A toothed belt must be kept on its pulley by a guide at each side, so the year's 1,500 motors need 3,000.

The pulley has a 76 mm seat beside its teeth. The guide lies against the end face of the teeth, and a lip 1.5 mm wide is then rolled over it, out to 77.4 mm across. The slot between teeth and lip is 1.5 mm wide. The teeth are 90.3 mm across and 23 mm wide; the belt is 20 mm wide and its back runs at about 94.7 mm diameter. The belt may wander and rub lightly, at up to 3,000 rpm, and must find its way back without catching an edge. It runs dry, in workshop air.

The guide only turns back a wandering belt, so thin sheet is enough. I use DC01, 1.5 mm thick, to fill the slot under the rolled lip. A laser cuts the ring and a simple die flares it, which needs little tooling for 3,000 a year.

The bore is 76.3 mm, 0.3 mm over the seat, so the ring drops on, and the lip still covers 0.55 mm of it all round.

The ring is flat up to the tooth tips, where it rests against the toothed body. From there it flares outward by 15° through a 3 mm bend, so the belt meets a slope and not an edge. The outside is 96 mm, about 0.6 mm above the belt's back. Tumbling takes the burr off the rim, and blacking gives light protection against rust.

The model, in build123d:

```python
"""Pulley flange."""

import math
from build123d import *

PULLEY_D = 90.3
RIM_D, RIM_T = 96, 1.5
RIM_FLARE, RIM_BEND = 15, 3  # leads the belt in, from the tooth tips outward
RIM_SEAT_D, RIM_PLAY = 76, 0.3


def outline(corners):
    """A closed outline through (x, y) or (x, y, radius) corners."""
    with BuildSketch(mode=Mode.PRIVATE) as shape:
        with BuildLine():
            Polyline(*[c[:2] for c in corners], close=True)
        make_face()
        for x, y, r in [c for c in corners if len(c) > 2 and c[2]]:
            fillet(shape.vertices().sort_by_distance((x, y, 0))[0], r)
    return shape.sketch


def section(corners):
    """Half a section to revolve, through (r, z) or (r, z, radius) corners."""
    return Plane.XZ * outline(corners)


def flange_side(outer, rim):
    """One face of a pulley flange, from the bend at the tooth tips out to the radius rim; z = 0 is the belt's side."""
    flare, t = math.radians(RIM_FLARE), RIM_T * outer
    bend = PULLEY_D / 2 + RIM_BEND * math.tan(flare / 2) - t * math.tan(flare / 2)
    return [(bend, t, RIM_BEND - t), (rim, t + (rim - bend) * math.tan(flare))]


bore = (RIM_SEAT_D + RIM_PLAY) / 2
with BuildPart() as flange:
    revolve(section([(bore, 0), *flange_side(False, RIM_D / 2), *reversed(flange_side(True, RIM_D / 2)), (bore, RIM_T)]), Axis.Z)

result = flange.part
```
